This is the pressure vessel and foot of a portable double-acting hydraulic cylinder; 1,500 are needed a year. Heights are from the base: a piston with a 95.25 mm seal (96.5 mm free) rests at 45.2 on a 78 mm foot, and its seal rises to 238.1; a gland nut with a 4-1/4-12 UN thread fills the top from 248.5 to 313.5, with a 101.5 mm land from 268.5 to 284 for a 3.53 mm O-ring and a 1.2 mm backup. Ports are 3/8-18 NPTF at 33.3 and 250, press frames take a 5-12 UN outside thread over the top 41.3 mm or four 5/8-11 UNC bolts in the base on a 95.25 mm circle, and a carrying band grips a 127 mm diameter. Either side of the piston sees 689 bar, 861 bar in proof tests, and the nut can be pushed up with 491 kN.

The body has to hold oil on both sides of the piston and stand under the load, so I make it in one piece with a blind bore: no joint under the floor can leak. It is turned from quenched and tempered 42CrMo4 bar, ordered with 700 MPa yield. The 15.9 mm barrel wall sees about 341 MPa in the proof test; the upper port's edge yields locally.

The lower port's taper thread runs in past the bore's radius, so it must stay below the floor. That leaves 3.8 mm of steel to the floor's 8 mm corner radius. An 8 mm drilling feeds a 25 mm well in the middle.

Above the piston seal's travel the bore opens over a 7 mm cone to 101.6 mm. The seal enters over that cone and passes the upper port without touching its edge. The collar thread ends in a 2 mm radius undercut, and the nut's thread in a relief with 1.5 mm corners, because both carry the full force. The bore and the floor's corner are ground, and the outside is painted with the threads masked.

CAD program (OpenSCAD, mm):

```openscad
// Body.

$fn = 96;

INCH = 25.4;
STROKE = 158.8;
BORE = 95.25;
EDGE = 0.5;
DIP = tan(31) / 2;  // depth of a 118 degree cone for each mm across
LEAD_L = 2;  // 20 degree lead-in for a seal or thread: length and change of diameter
LEAD_D = 1.5;
COLLAR_THREAD = [127, INCH / 12];  // 5-12 UN, for press frames
GLAND_THREAD = [107.95, INCH / 12];  // 4-1/4-12 UN
PORT_THREAD = [17.15, INCH / 18];  // 3/8-18 NPTF, drawn parallel
BASE_THREAD = [15.88, INCH / 11];  // 5/8-11 UNC
CORD_DEPTH = 2.8;
GROOVE_R = 0.8;
GLAND_RING_GROOVE_W = 6;
GLAND_L = 65;
GLAND_HEAD_L = 29.5;
REGISTER_D = 101.6;
PISTON_H = 44.5;
BODY_D = COLLAR_THREAD[0];
BODY_H = 313.5;
BODY_EDGE = 1.5;
COLLAR_L = 41.3;  // the collar thread ends in a full-radius undercut
COLLAR_RELIEF_D = 124.2;
UNDERCUT_R = 2;
COLLAR_RELIEF_Z = BODY_H - COLLAR_L - UNDERCUT_R;
RELIEF_W = 5;  // behind the inside threads
RELIEF_R = 1.5;
RELIEF_OVER = 0.5;
SHOULDER_Z = BODY_H - GLAND_HEAD_L;
GLAND_RING_Z = SHOULDER_Z - 10;  // clear of the collar's undercut
BORE_END = 239.5;  // the T-seal stops short of the cone, and passes clear of the upper port on its way in
CONE_L = 7;
FLOOR_Z = BODY_H - GLAND_L - STROKE - PISTON_H;
FLOOR_R = 8;
WELL_D = 25;
WELL_Z = 28;
FEED_D = 8;
LOWER_PORT_Z = 33.3;
UPPER_PORT_Z = BODY_H - 63.5;
PORT_DRILL = 37 / 64 * INCH;
PORT_DEPTH = 21.6;  // deep enough for a 3/8 NPTF taper tap to reach its gauge plane
PORT_TAP = 19.4;
SPOT_D = 22;
SPOT_R = 62.3;
BASE_PCD = 95.25;
BASE_HOLES = 4;  // 63 kN a bolt at the rated pull
BASE_TAP = 19;
BASE_DRILL = 13.5;
BASE_DEPTH = 25;

EPS = 0.01;

mouth = GLAND_THREAD[0];
relief = GLAND_THREAD[0] + RELIEF_OVER;
groove = REGISTER_D + 2 * CORD_DEPTH;

// Half section about Z, from [diameter, z] corners.
module half(corners) {
    polygon([for (c = corners) [c[0] / 2, c[1]]]);
}

// Half section of a ring or groove that starts at z, with rounded corners.
module band(d0, d1, z, width, radius) {
    offset(r = radius, $fn = 32)
        offset(delta = -radius)
            half([[d0, z], [d1, z], [d1, z + width], [d0, z + width]]);
}

// Blind tapped hole that runs down from z = 0.
module tapped(thread, length, drill, depth) {
    rotate_extrude()
        half([
            [0, EPS], [thread[0], EPS], [thread[0], -length], [drill, -length],
            [drill, -depth], [0, -depth - drill / 2 * tan(20)]
        ]);
}

module blank_section() {
    half([
        [0, 0], [BODY_D - 2 * BODY_EDGE, 0], [BODY_D, BODY_EDGE],
        [BODY_D, BODY_H - BODY_EDGE], [BODY_D - 2 * BODY_EDGE, BODY_H], [0, BODY_H]
    ]);
}

module bore_section() {
    half([
        [0, BODY_H + EPS], [mouth + LEAD_D, BODY_H + EPS], [mouth + LEAD_D, BODY_H],
        [mouth, BODY_H - LEAD_L], [mouth, SHOULDER_Z + RELIEF_R], [REGISTER_D, SHOULDER_Z + RELIEF_R],
        [REGISTER_D, BORE_END + CONE_L], [BORE, BORE_END],
        for (a = [0:6:90])
            [BORE - 2 * FLOOR_R * (1 - cos(a)), FLOOR_Z + FLOOR_R * (1 - sin(a))],
        [WELL_D, FLOOR_Z], [WELL_D, WELL_Z], [0, WELL_Z - DIP * WELL_D]
    ]);
}

// chamfer where the register meets the shoulder
module register_edge() {
    half([
        [BORE, SHOULDER_Z - EDGE], [REGISTER_D, SHOULDER_Z - EDGE],
        [REGISTER_D + 2 * EDGE, SHOULDER_Z], [REGISTER_D + 2 * EDGE, SHOULDER_Z + EPS],
        [BORE, SHOULDER_Z + EPS]
    ]);
}

// spot face, tapped hole and feed hole, turned to face +X
module port() {
    rotate([0, 90, 0]) {
        tapped(PORT_THREAD, PORT_TAP, PORT_DRILL, PORT_DEPTH);
        cylinder(d = SPOT_D, h = SPOT_D);
        translate([0, 0, -SPOT_R])
            cylinder(d = FEED_D, h = SPOT_R + EPS);
    }
}

module base_hole() {
    rotate([180, 0, 0])
        tapped(BASE_THREAD, BASE_TAP, BASE_DRILL, BASE_DEPTH);
}

module body() {
    difference() {
        rotate_extrude($fn = 180)
            difference() {
                blank_section();
                translate([COLLAR_RELIEF_D / 2 + UNDERCUT_R, COLLAR_RELIEF_Z])
                    circle(UNDERCUT_R, $fn = 32);
                bore_section();
                band(relief - BORE / 2, relief, SHOULDER_Z, RELIEF_W, RELIEF_R);
                band(groove - BORE / 2, groove, GLAND_RING_Z, GLAND_RING_GROOVE_W, GROOVE_R);
                register_edge();
            }

        for (z = [LOWER_PORT_Z, UPPER_PORT_Z])
            translate([SPOT_R, 0, z])
                port();

        for (i = [0:BASE_HOLES - 1])
            rotate(180 / BASE_HOLES + i * 360 / BASE_HOLES)
                translate([BASE_PCD / 2, 0, 0])
                    base_hole();
    }
}

body();
```
